- Joins three things in a robot's gripper lift: rail carriage, lead-screw nut and the arm that carries the gripper.
- Datum: centre of the carriage's mounting face; x away from the rail, y forward, z up.
- Carriage: 58.8 long, M3 threads at 25 x 25.
- Nut: axis vertical at x 17, y 0. Sleeve 14 across and 16 long, flange below; two M3 on a 20 mm circle, along x. The screw passes right through.
- Arm: 8 mm plate with its back on the plane y 24; M4 at x 12 and 26, z ±22.
- End stops: 8 mm round posts at y 17.5, reaching to x 14, their faces 33 mm from the centre at either end of travel, of which 3 mm is overrun. They must spare the carriage.
- Loads: 64 N hanging 146 mm to the −x side; 150 N from the screw.
- A cover leaves 40 mm in x. 60 a year.

The load's lever is the main thing. The screw, at x 17, bears the weight, so 64 x (0.146 + 0.017) = 10.4 N m has to pass from the arm to the carriage. A solid block does it without joints, so I mill it from 6061-T6, 32 x 42 x 60 mm.

The 60 mm height comes from the stops. It puts the ends 30 mm from the centre, so they meet the posts 3 mm past the stroke. The 58.8 mm carriage stays just inside them and takes no blow.

Four 3.4 mm holes run through the full 32 mm to the carriage. Between them a 14.2 mm bore takes the nut's sleeve and the screw, and leaves 3.7 mm of wall to each hole.

The arm's four M4 threads are 10 mm deep in the front face. Taken about their centre, the load puts roughly 120 N of shear on each, which the clamped faces hold by friction. Two M3 threads below hold the nut.

The model, in CadQuery:

```python
"""Lift block, in the robot's frame: x to the robot's left, y to its back, z up from the floor.
The brief's datum lies at (-146, 72, 964), and its x and y point the opposite way."""

import cadquery as cq

PITCH = {2: 0.4, 3: 0.5, 4: 0.7, 5: 0.8, 6: 1}
CLEAR = {2: 2.4, 3: 3.4, 4: 4.5, 5: 5.5, 6: 6.6}
COLUMN_X = 127
COLUMN_WALL = 3
WEB_X = COLUMN_X + COLUMN_WALL
GRIPPER_Z = 964
RAIL_Y = 72
RAIL_H = 16
CARRIAGE_HOLES = 25
LEAD_X = -163
LEAD_NUT = 14
LEAD_NUT_PCD = 20
BLOCK_T = 32
BLOCK_FRONT = 48
BLOCK_BACK = 90
BLOCK_X = -WEB_X - RAIL_H
GRIPPER_H = 60


def tapped(face, seats, m, depth):
    """Blind threads; the tap drill goes three pitches deeper."""
    core = m - PITCH[m]
    threads = face.pushPoints(seats).circle(m / 2).extrude(-depth)
    drills = face.pushPoints(seats).circle(core / 2).extrude(-depth - 3 * PITCH[m])
    return threads.union(drills)


ARM_SCREWS = [(BLOCK_X - x, GRIPPER_Z + z) for x in (12, 26) for z in (-22, 22)]
LEAD_NUT_Z = GRIPPER_Z - GRIPPER_H / 2
LEAD_NUT_SCREWS = [(RAIL_Y, LEAD_X + s * LEAD_NUT_PCD / 2) for s in (1, -1)]

front = cq.Workplane("XZ", origin=(0, BLOCK_FRONT, 0))
underside = cq.Workplane("YX", origin=(0, 0, LEAD_NUT_Z))

result = (
    cq.Workplane("XY", origin=(BLOCK_X - BLOCK_T, BLOCK_FRONT, LEAD_NUT_Z))
    .box(BLOCK_T, BLOCK_BACK - BLOCK_FRONT, GRIPPER_H, centered=False)
    .copyWorkplane(cq.Workplane("XY", origin=(LEAD_X, RAIL_Y, LEAD_NUT_Z + GRIPPER_H)))
    .hole(LEAD_NUT + 0.2)
    .copyWorkplane(cq.Workplane("YZ", origin=(BLOCK_X, RAIL_Y, GRIPPER_Z)))
    .rarray(CARRIAGE_HOLES, CARRIAGE_HOLES, 2, 2)
    .hole(CLEAR[3])
    .cut(tapped(front, ARM_SCREWS, 4, 10))
    .cut(tapped(underside, LEAD_NUT_SCREWS, 3, 8))
)
```
